Wanted: the hub of a 62 mm drive wheel for an indoor cleaning robot, 300,000 a year at two per robot. Datum: the inner end of the axle; lengths run outboard.
- Axle: knurled seat, 4.5 mm in diameter, from 0 to 9. It is pressed in from the outboard side and must stop at 0.
- Rubber-like tyre, 17 mm wide, from 1.2 to 18.2, with a free bore of 52.2 mm. Six evenly spaced grooves in the bore, 2.4 mm wide and 1.3 mm deep, run 13.1 mm outboard from its inboard end. It is stretched on and must neither creep round nor slide inboard.
- A fixed bearing boss, 11.4 mm across, surrounds the axle from 9.2 outward, so it stands inside the wheel.
- The wheel well's wall stands 2.7 mm inboard of the datum.
- Loads: 13 N of weight, 0.45 N·m of torque, and a 7.8 N side force at the tread.

The bearing reaches into the wheel, so the hub is a cup: closed inboard, open outboard. Nylon PA6 is tough enough to hold a press fit and take knocks, and injection moulding forms the cup in one pull.

The blind bore is 4.42 mm wide, with a lead-in, and its floor at the datum stops the axle. The closed face is domed by 1.6 mm, which gives that floor its thickness and still leaves 1.1 mm to the well's wall. Six ribs join the central boss to the rim. They end at 7.5 mm, clear of the bearing boss.

The tyre's seat is about 53 mm across, so the tyre is stretched by 0.8 mm. A flange 55.6 mm across stops it on the inboard side. Six keys, 0.9 mm high and 13 mm long, stop it creeping. At full torque each carries 450 / 27 / 6 = 2.8 N.

The model, in CadQuery:

```python
"""Wheel hub."""

import math
import cadquery as cq

WALL = 2
DRAFT = 0.6
TYRE_W = 17
TRACK = 184
HUB_R = 26.5
HUB_DOME = 1.6
HUB_X = 82.3
HUB_SEAT = 9
AXLE_D = 5

HUB_SEAT_D = AXLE_D - 0.5
HUB_FLANGE = TRACK / 2 - TYRE_W / 2 - HUB_X


def spokes(x0, x1, width, start, end):
    """Six radial bars from x0 to x1, narrowing by the draft from start to end."""
    return (
        cq.Workplane("XY", origin=(0, 0, start))
        .polarArray((x0 + x1) / 2, 0, 360, 6)
        .rect(x1 - x0, width)
        .extrude(end - start, taper=DRAFT)
    )


def make_wheel_hub():
    """Its closed face is domed. The axle is pressed home against the floor of the blind bore."""
    end, rim, boss = HUB_FLANGE + TYRE_W, HUB_R + 1.3, HUB_SEAT_D / 2 + 2.4
    bore = (HUB_SEAT_D - 0.08) / 2
    mouth = bore + 0.4 * math.tan(math.radians(30))
    dome_r = ((rim - 0.5) ** 2 + HUB_DOME**2) / (2 * HUB_DOME)
    mid = (rim - 0.5) / 2

    hub = (
        cq.Workplane("XZ")
        .moveTo(0, -HUB_DOME)
        .threePointArc((mid, dome_r - HUB_DOME - math.sqrt(dome_r**2 - mid**2)), (rim - 0.5, 0))
        .lineTo(rim, 0.5)
        .lineTo(rim, HUB_FLANGE)
        .lineTo(HUB_R + 0.1, HUB_FLANGE)
        .lineTo(HUB_R - 0.1, end)
        .lineTo(HUB_R - 1.6, end)
        .lineTo(HUB_R - 1.8, WALL - 0.3)
        .lineTo(boss + 0.1, WALL - HUB_DOME)
        .lineTo(boss, HUB_SEAT)
        .lineTo(mouth, HUB_SEAT)
        .lineTo(bore, HUB_SEAT - 0.4)
        .lineTo(bore, 0)
        .lineTo(0, 0)
        .close()
        .revolve(360, (0, 0, 0), (0, 1, 0))
    )
    tyre_keys = spokes(HUB_R - 1, HUB_R + 0.9, 2.4, HUB_FLANGE, end - 4)
    ribs = spokes(boss - 0.5, HUB_R - 1.3, 1.4, 0.2, HUB_SEAT - 1.5)
    return hub.union(tyre_keys).union(ribs)


result = make_wheel_hub()
```
